This part closes the front of an electric cylinder and holds everything that its 40 mm rod slides through. Positions run rearward from the floor of the body's front mouth.
- Body: mouth 68 H7, from -15 to 0, with a 62 mm bore behind it. A retaining ring's rear face lies at -10.
- Static seal to the mouth: O-ring 64 x 2.
- Rod wiper: 40 x 46 x 4, in front of the bushing.
- Bushing: 48 mm outside with 0.09 interference, 25 long.
- Rubber stop ring: 57.6 x 42 x 5, bonded on, its rear face at +26 and its whole face backed.
- Loads: 1910 N forward on the stop ring, 560 N sideways on the bushing (from 100 N at the rod's tip, 200 mm out).
- Indoor use, IP40; 1,500 a year.

Everything here is round and coaxial, so I turn it from 6061-T6 and anodise it. Flange and bushing seat are cut in one chucking, because together they set the rod's line.

The flange is 67.95 mm across and 10 long, filling the space between mouth floor and retaining ring. Behind it the tail drops to 61, half a millimetre clear of the bore, so only the flange locates. The O-ring groove is 64.8 across, which leaves 1.6 mm for a 2 mm cord: 20% squeeze.

Inside, a 2 mm lip with a 40.5 bore keeps the wiper in. The wiper's seat is 46 across and 4 deep, and the bushing's 48 seat follows for 25 mm. It ends level with the floor of the stop ring's recess, so the bushing's end backs the rubber's inner part. The recess is 58 across and 2 deep, which leaves 3 mm of rubber standing proud.

CAD program (CadQuery, mm):

```python
"""Rod cover. Its z runs rearward from the flange's front face, which lies 10 before the floor of the body's mouth."""

import math
import cadquery as cq

EDGE = 0.3  # broken edge
LEAD_IN = 0.5
BORE_D = 62
MOUTH_D = 68
FRONT_MOUTH_DEPTH = 15
COVER_X = 5
COVER_L, COVER_D, COVER_TAIL_D = 33, MOUTH_D - 0.05, BORE_D - 1
COVER_FLANGE_L = FRONT_MOUTH_DEPTH - COVER_X
COVER_LIP_D, COVER_LIP_L = 40.5, 2
ORING_GROOVE_D, ORING_GROOVE_W, ORING_GROOVE_Z = 64.8, 2.5, 4
SCRAPER_D = 46
SCRAPER_L = 4
BUSH_D = 48
BUSH_L = 25
BUSH_Z = COVER_LIP_L + SCRAPER_L
BUMPER_SEAT_D, BUMPER_SEAT_DEPTH = 58, COVER_L - BUSH_Z - BUSH_L


def broken(corners):
    """Corners (diameter, z) or (diameter, z, chamfer) of a turned outline, with the chamfers drawn out."""
    points = []
    for k, (d, z, *size) in enumerate(corners):
        for other in (corners[k - 1], corners[(k + 1) % len(corners)]) if size else ():
            share = size[0] / math.hypot((other[0] - d) / 2, other[1] - z)
            points.append((d + (other[0] - d) * share, z + (other[1] - z) * share))
        if not size:
            points.append((d, z))
    return points


def turned(*corners):
    """A turned piece, its outline revolved about z."""
    points = [(d / 2, z) for d, z in broken(corners)]
    return cq.Workplane("XZ").polyline(points).close().revolve(360, (0, 0, 0), (0, 1, 0))


seat = COVER_L - BUMPER_SEAT_DEPTH
cover = turned(
    (COVER_LIP_D, 0, EDGE), (COVER_D, 0, EDGE), (COVER_D, COVER_FLANGE_L, LEAD_IN), (COVER_TAIL_D, COVER_FLANGE_L),
    (COVER_TAIL_D, COVER_L, LEAD_IN), (BUMPER_SEAT_D, COVER_L), (BUMPER_SEAT_D, seat), (BUSH_D, seat, LEAD_IN),
    (BUSH_D, BUSH_Z), (SCRAPER_D, BUSH_Z, EDGE), (SCRAPER_D, COVER_LIP_L), (COVER_LIP_D, COVER_LIP_L))

# O-ring groove
groove = (
    cq.Workplane("XY")
    .workplane(offset=ORING_GROOVE_Z)
    .circle(MOUTH_D / 2)
    .circle(ORING_GROOVE_D / 2)
    .extrude(ORING_GROOVE_W)
)

result = cover.cut(groove)
```
